This part carries the disposable tip of an air-displacement pipette and is also its cylinder. Measure heights from its tip end.

- Tip fit: 4.75 mm across at the end, widening 0.07 mm per mm for 10 mm. Axial load 30 N.
- An ejector sleeve surrounds it: bore 5.8 mm at 8.5, 7.4 at 30, 8.4 at 76.5. It slides 8 mm down.
- Above, it screws into an M16 × 1 thread whose mouth face is at 107.5, with room to 117. A ring key of 11 mm across flats grips it over 5 mm from 95 up.
- A 3.5 mm piston reaches 66 at rest and 52.5 when pressed. It seals in a standing 3.5 × 1 O-ring, squeezed 10 to 20%.
- A sprung tube, 5.15 mm at its nose, closes the ring's room at 69.2 without loading the ring. It widens to 6.3 mm under a 10 mm flange at 109.5.
- Air passage at least 2 mm; little dead air; water and ethanol vapour.
- 50,000 a year.

The outside must fit tips and the inside must seal, so both are moulded in one piece of PVDF, which resists the vapours. A one-piece cavity keeps any parting line off the taper.

The O-ring's gland is 5.15 mm across and 1.2 mm high: (5.15 − 3.5) / 2 = 0.825 mm, a squeeze of 17.5%. A 45° seat just above it stops the sprung tube, so the spring does not press on the ring. The wall beside this seat is about 1 mm.

Below the gland a chamber, 3.6 mm across at its foot, ends at 52, just under the pressed piston. From there a narrow passage keeps dead air low. Two core pins meet in its 2 mm throat at 26, and it opens to 2.6 mm at the end. The end section, 12.4 mm², carries 30 N at 2.4 MPa.

A hexagon from 95 to 106 takes the key. The 20 mm flange above it seats on the holder.

The model, in FreeCAD:

```python
"""Tip cone. Heights here count from the mouth of the pipette's handle, 96 mm above the tip end; up is +z."""

import FreeCAD as App
import Part
from FreeCAD import Vector
from math import cos, radians, sin, tan

mouth_z = 96  # above the cone's end
draft = 0.5
lean = tan(radians(draft))
piston_d = 3.5
cone_end_d, cone_taper, cone_seat = 4.75, 0.07, 10
cone_d, cone_waist_z, cone_bore = 8, -20, 2.6  # the waist lies inside the sleeve
hex_af, hex_z, cone_flange_d, cone_flange_z = 11, -1, 20, 10
cone_thread, cone_floor, cone_top, cone_cup_d = 16, 13, 20, 12.6
seal_bore = 5.15
seal_z = -28
gland_h, gland_seat = 1.2, 0.3  # the seal support lands on a 45 degree seat above the ring
chamber_d, chamber_z = piston_d + 0.1, seal_z - 16  # the room that the piston enters
throat_d, throat_z = 2, -70  # where the passage's two core pins meet
holder_z = 11.5


def outline(*points):
    """A closed profile on the XZ plane; its points are (radius, height), and a third number rounds that corner."""
    corners = [Vector(p[0], 0, p[1]) for p in points]
    edges = []
    first = last = None
    for i, (point, corner) in enumerate(zip(points, corners)):
        start = end = corner
        arc = None
        if len(point) == 3:
            radius = point[2]
            back = (corners[i - 1] - corner).normalize()
            ahead = (corners[(i + 1) % len(corners)] - corner).normalize()
            half = back.getAngle(ahead) / 2
            start = corner + back * (radius / tan(half))
            end = corner + ahead * (radius / tan(half))
            middle = corner + (back + ahead).normalize() * (radius / sin(half) - radius)
            arc = Part.Arc(start, middle, end).toShape()
        if last is None:
            first = start
        else:
            edges.append(Part.LineSegment(last, start).toShape())
        if arc:
            edges.append(arc)
        last = end
    edges.append(Part.LineSegment(last, first).toShape())
    return Part.Face(Part.Wire(edges))


def turned(*points):
    return outline(*points).revolve(Vector(0, 0, 0), Vector(0, 0, 1), 360)


def hexagon(across_flats, z):
    """A hexagonal wire with flats towards +x and -x."""
    r = across_flats / 2 / cos(radians(30))
    corners = [Vector(r * cos(radians(a)), r * sin(radians(a)), z) for a in range(30, 390, 60)]
    return Part.makePolygon(corners + corners[:1])


end, cup_r, neck_r = -mouth_z, cone_cup_d / 2, hex_af / 2 - 1
gland_top, seat_r = seal_z + gland_h, seal_bore / 2 + gland_seat
body = turned((0, end), (cone_end_d / 2, end, 0.25), ((cone_end_d + cone_taper * cone_seat) / 2, end + cone_seat), (3.3, end + 30),
              (cone_d / 2, cone_waist_z), (neck_r, hex_z), (neck_r, cone_flange_z), (cone_flange_d / 2, cone_flange_z),
              (cone_flange_d / 2, holder_z), (cone_thread / 2, holder_z), (cone_thread / 2, cone_top), (0, cone_top))
hex_low_af = hex_af - 2 * lean * (cone_flange_z - hex_z)
hex_grip = Part.makeLoft([hexagon(hex_low_af, hex_z), hexagon(hex_af, cone_flange_z)], True, True)
cone = body.fuse(hex_grip).removeSplitter()

# Air passage, piston chamber, gland, seat and cup
passage = turned((0, end), (cone_bore / 2, end), (throat_d / 2, throat_z), (throat_d / 2 + lean * (chamber_z - throat_z), chamber_z - 0.6),
                 (chamber_d / 2, chamber_z), (chamber_d / 2 + lean * (seal_z - chamber_z), seal_z, 0.1), (seal_bore / 2, seal_z),
                 (seal_bore / 2, gland_top), (seat_r, gland_top + gland_seat), (seat_r + lean * (cone_floor - gland_top), cone_floor, 0.4),
                 (cup_r - 0.1, cone_floor, 0.6), (cup_r, cone_top), (0, cone_top))

result = cone.cut(passage)
Part.show(result)
```
